This is the floor of a ball launcher's feeder: balls are swept across it and drop through it, and everything for feeding hangs on it. 300 a year.

Datum: the machine's middle plane and cross line, y positive to the rear. Four M5 posts carry it at (±140, 35) and (±115, 155). The sweeping disc's motor hangs below at (0, 72), with a 14 mm boss and M4 screws on a 36 mm square. Balls up to 68.6 mm fall at (0, 140) into a hose spigot with M4 screws 51 mm to each side. A wire guard's M5 screws are at (±23.8, 214), a camera bracket's M4 at (70, -16), (90, -16) and (80, -32), an M8 sensor at (-106, 72).

Circuit boards stand below, within ±125 and back to y = 215; grit and splashes must miss them. The housing leaves ±165 across, and y from -150 to 245. Balls weigh on it with up to 85 N.

A flat plate with many holes and no tight fits is laser work, so I take 2 mm 5052 sheet, which bends well and stays bare. If all 85 N press at mid-span between posts 280 mm apart, the moment is 6 N m. Less the drop hole and the motor's hole, about 184 mm of sheet carries it with 49 MPa. The side edges are turned down 18 mm in all, which stiffens the deck from front to rear.

The drop hole is 76 mm, so the largest ball has 7 mm to spare. The small screws go into pressed-in nuts, since 2 mm of sheet is too thin for good threads, and parts can then be changed from one side.

The deck also roofs the boards. It runs back to y = 236, past them, and its rear edge turns up 9 mm above the surface, so water and grit run off at the sides instead of down onto the electronics.

The model, in FreeCAD:

```python
"""Feeder deck."""

import math

import FreeCAD as App
import Part
from FreeCAD import Vector


def grid(xs, ys):
    return [(x, y) for y in ys for x in xs]


def shifted(places, by):
    return [(x + by[0], y + by[1]) for x, y in places]


def both(value, about=0):
    return about - value, about + value


feed_y = 72
bend_r = {1.5: 2, 2: 2, 2.5: 3, 3: 4, 5: 7}  # inside radius by thickness
clear = {2.5: 2.9, 3: 3.4, 4: 4.5, 5: 5.5, 6: 6.6, 8: 8.5}
clinch_hole = {3: 4.2, 4: 5.4, 5: 6.4}
gear_holes = grid(both(18), both(18))
gear_boss = (14, 2)
sensor_d = 8
ball_way = 76
spigot_screws = grid(both(51), (0,))
posts = [*grid(both(140), (35,)), *grid(both(115), (155,))]
deck_t = 2
deck_half, deck_y, deck_flange = 152, (-42, 232), (10, 220, 14)
deck_upstand = 7  # the deck roofs the boards, and sheds water and grit past their sides
pocket_r = 68
index_r = 106
drop_y = feed_y + pocket_r
index_sensor = (-index_r, feed_y)
wire_bend = 4
separator_half = 20
coil_turns = 3.25
coil_pitch = 2.4
hook_y = 214
separator_screws = grid(both(separator_half + coil_turns * coil_pitch - wire_bend), (hook_y,))
camera_at = (80, -165, 374)
arm_lap = 34
arm_screws = grid(both(10, camera_at[0]), (deck_y[0] + arm_lap - 8,)) + [(camera_at[0], deck_y[0] + 10)]


def flip(p):
    return -p[0], *p[1:]


def mirrored(half):
    return [*half, *map(flip, reversed(half))]


def rounded(corners, radius):
    """A polygon with round corners; a corner's third number is a radius of its own."""
    points = [Vector(c[0], c[1], 0) for c in corners]
    ends, arcs = [], []
    for i, c in enumerate(corners):
        p = points[i]
        r = c[2] if len(c) > 2 else radius
        if not r:
            ends.append((p, p))
            arcs.append(None)
            continue
        back = (points[i - 1] - p).normalize()
        ahead = (points[(i + 1) % len(points)] - p).normalize()
        half = back.getAngle(ahead) / 2
        start = p + back * (r / math.tan(half))
        end = p + ahead * (r / math.tan(half))
        middle = p + (back + ahead).normalize() * (r / math.sin(half) - r)
        ends.append((start, end))
        arcs.append(Part.Arc(start, middle, end).toShape())
    edges = []
    for i, arc in enumerate(arcs):
        if arc:
            edges.append(arc)
        edges.append(Part.LineSegment(ends[i][1], ends[(i + 1) % len(ends)][0]).toShape())
    return Part.Face(Part.Wire(edges))


def sheet(outline, t):
    return outline.extrude(Vector(0, 0, t))


def flange(at, toward, width, length, t, angle=90, corner=4):
    """A bend and its straight flange, along the edge whose middle is at and which faces toward; a positive angle folds up."""
    radius = bend_r[t]
    centre = Vector(0, 0, t + radius if angle > 0 else -radius)
    axis = Vector(math.copysign(1, angle), 0, 0)
    section = Part.Face(Part.makePolygon([
        Vector(-width / 2, 0, 0),
        Vector(width / 2, 0, 0),
        Vector(width / 2, 0, t),
        Vector(-width / 2, 0, t),
        Vector(-width / 2, 0, 0),
    ]))
    bend = section.revolve(centre, axis, abs(angle))
    leg = sheet(rounded([(-width / 2, 0, 0), (width / 2, 0, 0), (width / 2, length), (-width / 2, length)], corner), t)
    leg.rotate(centre, axis, abs(angle))
    place = App.Placement(Vector(at[0], at[1], 0), App.Rotation(Vector(0, 0, 1), toward - 90))
    return [part.transformed(place.toMatrix()) for part in (bend, leg)]


def holes(places, d, reach=4):
    return [Part.makeCylinder(d / 2, 2 * reach, Vector(x, y, -reach)) for x, y in places]


front, rear = deck_y
deck = sheet(rounded(mirrored([(110, front, 20), (deck_half, deck_flange[0] - 10, 6), (deck_half, rear, 0)]), 0), deck_t)
flanges = flange((0, rear), 90, 2 * deck_half, deck_upstand, deck_t)
for way, toward in ((1, 0), (-1, 180)):
    flanges += flange((way * deck_half, sum(deck_flange[:2]) / 2), toward, deck_flange[1] - deck_flange[0], deck_flange[2], deck_t, -90)
deck = deck.multiFuse(flanges).removeSplitter()

deck = deck.cut([
    *holes([(0, drop_y)], ball_way),
    *holes([(0, feed_y)], gear_boss[0] + 0.3),
    *holes([*shifted(gear_holes, (0, feed_y)), *shifted(spigot_screws, (0, drop_y)), *arm_screws], clinch_hole[4]),
    *holes(separator_screws, clinch_hole[5]),
    *holes(posts, clear[5]),
    *holes([index_sensor], clear[sensor_d]),
])

result = deck
Part.show(result)
```
